A cover for the lights and wires on a racing quadcopter's arm. It must let the light through, survive knocks and come off for repairs. 4,000 a year.

Datum: the arm's top face at the motor's axis; distances run inward along the arm, in mm.
- Arm: 9 wide, 3 thick, widening from 52 on. It has a 2.2 hole at 55.5 for an M2 screw from below. A slot 4.8 wide runs along its middle from 14.5 to 27.
- Light board: 8.8 wide, from 18 to 49, top face at 2.1, LEDs on top. Nothing may press on them.
- A socket on the board at 45.3 reaches 5.0 high; its cable leaves inward.
- Three 1.3 mm wires run under the board and also leave inward.
- The motor's rotor has a radius of 11.4.
- Propeller blades sweep out to 44.5 and come no lower than 10.5.
- The craft's body plate begins at 58.4; its top is at 2.

Light must get out and knocks must not crack it, so I mould it in smoked polycarbonate with 1.1 mm walls. At 4,000 a year a mould is justified.

The cover is a channel, 9.2 mm wide inside at the roof, that drops over the arm. Its sides have 0.7 degrees of draft. The roof is 3.3 mm above the arm at the outer end, and two ribs there stand on the arm, so a knock does not reach the LEDs. Toward the body the roof rises into a hump that clears the socket and its cable. At 44.5 mm the hump is about 9.2 mm high, under the blades. The side walls stop at 52 mm and let the wires out.

A hump that ran on solid from 52 to 58.4 mm, except for the screw's core, would be about 3.5 mm thick there, and a hollow that started only at 24 mm would leave 2.8 mm at that place. Such lumps sink and hold voids. So the hump closes in a 1.1 mm wall just past 52 mm. From there a 1.1 mm roof runs on, its top 4.4 mm above the arm, with two upright ribs on it, 0.7 mm thick and 2.5 mm high, to carry the boss. The screw's core stops at 3.3 mm, or it would pierce that roof, so the screw must be no longer than 6 mm: 3 in the arm and 3 in the insert. The hump's hollow starts at 17 mm, where the hump is 1.7 mm thick.

Two lips near the motor snap 0.45 mm under the arm's edges. They slope both ways, so the cover also comes off again. The inner end has a boss at 55.5 mm with a seat for a 3 mm threaded insert, as repeated screwing would wear a plastic thread.

The model, in FreeCAD:

```python
"""Arm cover. x runs outward from the motor's axis, so the brief's distances are negative here; z runs up from the arm's top."""

import math
import FreeCAD as App
import Part
from FreeCAD import Vector

SIDES = (1, -1)
INSERT_D = 3
INSERT_H = 3
ARM_T = 3
ARM_W = 9
COVER_SCREW_X = -55.5
COVER_W, COVER_TOP, COVER_HEM, COVER_WALL, COVER_DRAFT = 11.4, 4.4, -4.5, 1.1, 0.7
COVER_OUT, COVER_IN = -14, -52
COLLAR_L, COLLAR_PROUD = 1.5, 1.2
HUMP_ROWS = [(-15, 1.1, 0.6, 4.7), (COVER_IN, 5.4, 1.3, 10.4), (-58.4, 2.7, 1, 11.2)]  # x, half width at the roof and at the ridge, height
BOSS_D, BOSS_CORE_H = 5.3, 3.3  # the core stops under the roof
BOSS_RIB_Y, BOSS_RIB_T, BOSS_RIB_H = 1.7, 0.7, 2.5  # two ribs on the roof behind the hump carry the boss
LIP_L, LIP_CATCH, LIP_PLAY = 3, 0.45, 0.05
LIP_TIP = -ARM_T - LIP_PLAY - LIP_CATCH
RIB_Y, RIB_T = 2.9, 1  # two ribs in the collar stand on the arm and keep the roof off the LEDs
COVER_UNDER = COVER_TOP - COVER_WALL


def slope(degrees):
    return math.tan(math.radians(degrees))


def outline(points):
    """A closed wire from points (x, y, z)."""
    return Part.makePolygon([Vector(*p) for p in points + points[:1]])


def channel(x, half, top, hem, radius):
    """The cover's section across the arm, drafted down to its hem."""
    foot = half + (top - hem) * slope(COVER_DRAFT)
    centre = half - radius * slope((90 - COVER_DRAFT) / 2)

    def corner(side, degrees):
        a = math.radians(degrees)
        return Vector(x, side * (centre + radius * math.cos(a)), top - radius + radius * math.sin(a))

    angles = (COVER_DRAFT, (90 + COVER_DRAFT) / 2, 90)
    right = [corner(1, a) for a in angles]
    left = [corner(-1, a) for a in reversed(angles)]
    foot_left, foot_right = Vector(x, -foot, hem), Vector(x, foot, hem)
    curves = [
        Part.LineSegment(foot_left, foot_right),
        Part.LineSegment(foot_right, right[0]),
        Part.Arc(*right),
        Part.LineSegment(right[-1], left[0]),
        Part.Arc(*left),
        Part.LineSegment(left[-1], foot_left),
    ]
    return Part.Face(Part.Wire([c.toShape() for c in curves]))


def hump_section(x, half, ridge, top, wall=0):
    low, half, ridge = COVER_UNDER - wall, half - 1.05 * wall, max(ridge - 0.7 * wall, 0.1)
    eave = min(COVER_TOP, top - wall) - 0.05  # where the hollow starts, its ridge is lower than the cover's top
    return outline([(x, -half - 0.05, low), (x, half + 0.05, low), (x, half, eave), (x, ridge, top - wall), (x, -ridge, top - wall), (x, -half, eave)])


def across(points):
    """A prism across the arm, from points (x, z)."""
    return Part.Face(outline([(x, -2 * COVER_W, z) for x, z in points])).extrude(Vector(0, 4 * COVER_W, 0))


def boss_rib(side, z, thin=0):
    """The outline at that height of a rib on the roof behind the hump; it thins toward its top."""
    x, y, half = HUMP_ROWS[-1][0] + 0.3 + thin, side * BOSS_RIB_Y, BOSS_RIB_T / 2 - thin
    return outline([(x, y - half, z), (COVER_IN - 0.5, y - half, z), (COVER_IN - 0.5, y + half, z), (x, y + half, z)])


def cover_end():
    """The way out for the wires: the side walls stop here, and the roof runs on over them."""
    return across([(COVER_IN + 0.4, COVER_HEM), (COVER_IN, COVER_UNDER), (COVER_IN - 30, COVER_UNDER), (COVER_IN - 30, COVER_HEM)])


def cover_body():
    """The cover's outside, still solid."""
    x_end, *_, top = HUMP_ROWS[-1]
    crown, lean, back = COVER_TOP + COLLAR_PROUD, 0.12, COVER_IN + 0.25 - COVER_WALL
    body = channel(COVER_OUT, COVER_W / 2 + COLLAR_PROUD, crown, COVER_HEM, 1.5).extrude(Vector(-COLLAR_L, 0, 0))
    body = body.common(across([(COVER_OUT, COVER_HEM), (COVER_OUT - lean, crown), (COVER_OUT - COLLAR_L + lean, crown), (COVER_OUT - COLLAR_L, COVER_HEM)]))
    body = body.fuse(channel(COVER_IN, COVER_W / 2, COVER_TOP, COVER_HEM, 0.7).extrude(Vector(COVER_OUT - COVER_IN - COLLAR_L / 2, 0, 0))).removeSplitter()
    body = body.cut(cover_end())
    body = body.fuse(Part.makeLoft([hump_section(*row) for row in HUMP_ROWS], True, True)).removeSplitter()
    body = body.cut(across([(back, COVER_TOP), (back + 0.4, top + 1), (x_end - 1, top + 1), (x_end - 1, COVER_TOP)]))  # behind its end wall the hump drops to a roof
    for side in SIDES:
        body = body.fuse(Part.makeLoft([boss_rib(side, COVER_TOP - 0.1), boss_rib(side, COVER_TOP + BOSS_RIB_H, 0.05)], True, True))
    return body.removeSplitter()


def cover_room():
    """The channel for arm, wires and board, and the hollow of the hump."""
    first, last = HUMP_ROWS[:2]
    shallow, deep = ([a + (b - a) * part for a, b in zip(first, last)] for part in (0.055, 0.995))
    room = Part.makeLoft([hump_section(*shallow, COVER_WALL), hump_section(*deep, COVER_WALL)], True, True)
    room = room.cut(across([(deep[0], COVER_UNDER), (deep[0] + 0.4, deep[-1]), (COVER_IN, deep[-1]), (COVER_IN, COVER_UNDER)]))
    room = room.fuse(channel(COVER_IN - 0.2, COVER_W / 2 - COVER_WALL, COVER_UNDER, COVER_HEM - 1, 0.2).extrude(Vector(-COVER_IN + 10, 0, 0)))
    return room.removeSplitter()


catch, wall = ARM_W / 2 - LIP_CATCH, COVER_W / 2 - 0.4
root = LIP_TIP + wall - catch
lip = [(catch, LIP_TIP), (catch, LIP_TIP - 0.2), (catch + 0.65, COVER_HEM), (wall, COVER_HEM), (wall, root)]  # it snaps under the arm, with a slope for going on and one for coming off
rib = [(RIB_Y - RIB_T / 2, 0), (RIB_Y + RIB_T / 2, 0), (RIB_Y + RIB_T / 2 + 0.05, COVER_UNDER), (RIB_Y - RIB_T / 2 - 0.05, COVER_UNDER)]

cover = cover_body().cut(cover_room())
screw = Vector(COVER_SCREW_X, 0, 0)
cover = cover.fuse(Part.makeCone(BOSS_D / 2 - 0.1, BOSS_D / 2, COVER_UNDER, screw)).removeSplitter()
cover = cover.cut(Part.makeCylinder(INSERT_D / 2, INSERT_H, screw))
cover = cover.cut(Part.makeCone(INSERT_D / 2 - 0.2, INSERT_D / 2 - 0.5, BOSS_CORE_H, screw))
for side in SIDES:
    for profile in (lip, rib):
        section = Part.Face(outline([(COVER_OUT - 0.2, side * y, z) for y, z in profile]))
        cover = cover.fuse(section.extrude(Vector(-(LIP_L - 0.2), 0, 0)))

result = cover.removeSplitter()
Part.show(result)
```
